Water enters a small ducted thruster past the blunt front of its motor base. Design the fairing that covers it. The datum is the base's front face, on the motor's axis.

1. The base is 40 mm across, with a step at its front 36.6 mm across and 1.5 mm long.
2. Two pilot holes for 2.2 x 9.5 thread-forming screws lie 14.5 mm either side of the axis, 8 mm deep.
3. The shaft stands 8.5 mm ahead of the datum, with a spinning collar 12 mm across on it.
4. The bush behind the collar is lubricated by water, which must get in; air must get out. Half the thrusters point nose down. Four 3 mm holes through the base's front, 14 mm off the axis and 45 degrees round from the screws, lead into the flooded motor.
5. Used down to 30 bar, and knocked by stones.
6. Quantity: 320 a year, with no money for a mould.

With no mould to pay for, the cone is printed in PA12 powder, which allows a curved shell with closed-in bosses and is tough enough for stones.

It floods, so 30 bar acts on both sides and a 2 mm wall, 1.8 mm halfway along the flank, is enough. A 2 mm hole in the tip lets water in. With the nose down, air gathers round the bush and cannot leave by the tip; it goes out through the base's four holes, which the bosses leave open.

The flank leaves the base at its full 20 mm radius and curves to a round point 31 mm ahead, so the inflow meets no step. The hollow clears the collar and the shaft's end.

A thin rim slips over the base's step with 0.2 mm of play all round and centres the cone. It stops 0.2 mm short of the base's shoulder, so the screws pull the bosses down and not the rim.

The two bosses leave 3 mm under each screw head, which puts 6.5 mm of a 9.5 mm screw into the base. The heads sit deep in 5 mm wells, out of the stream.

The model, in CadQuery:

```python
"""Nose cone. The base's front face, the brief's datum, lies at z = -12; the cone points to -z."""

import math
import cadquery as cq

SIDES = (-1, 1)
POD_R, POD_WALL = 20, 2
BASE_Z = (-12, 6)
LIP = 1.5
TIP_VENT_D = 2
NOSE_TIP, NOSE_SCREW_R, NOSE_SEAT = -43, 14.5, -15


def bore(d, depth, top, points=((0, 0),)):
    """Flat-bottomed holes, down from the points at height top."""
    return cq.Workplane("XY", origin=(0, 0, top)).pushPoints(points).circle(d / 2).extrude(-depth)


def ogive(r, start, tip):
    """Cone with a curved flank and a round point, from radius r at start."""
    way = math.copysign(1, tip - start)
    return (
        cq.Workplane("XZ")
        .moveTo(0, tip)
        .lineTo(0, start - way)
        .lineTo(r, start - way)
        .lineTo(r, start)
        .bezier([(r, start + 0.55 * (tip - start)), (0.35 * r, tip), (0, tip)], includeCurrent=True)
        .close()
        .revolve(360, (0, 0), (0, 1))
    )


rim = BASE_Z[0]
screws = [(0, s * NOSE_SCREW_R) for s in SIDES]

# hollow, but for two screw bosses
bosses = (
    cq.Workplane("XY", origin=(0, 0, NOSE_TIP))
    .rarray(1, 2 * NOSE_SCREW_R + 6, 1, 2)
    .slot2D(6 + 8, 8, 90)
    .extrude(-NOSE_TIP)
)
hollow = ogive(POD_R - POD_WALL, rim, NOSE_TIP + POD_WALL).cut(bosses)

nose = (
    ogive(POD_R, rim + LIP - 1.2, NOSE_TIP)
    .cut(hollow)
    .cut(bore(2 * (POD_R - LIP), LIP, rim + LIP))
    .cut(bore(2.5, -NOSE_TIP, 0, screws))
    .cut(bore(5, NOSE_SEAT - NOSE_TIP, NOSE_SEAT, screws))
    .cut(bore(TIP_VENT_D, 1 - NOSE_TIP, 0))  # floods and drains
)

result = nose
```
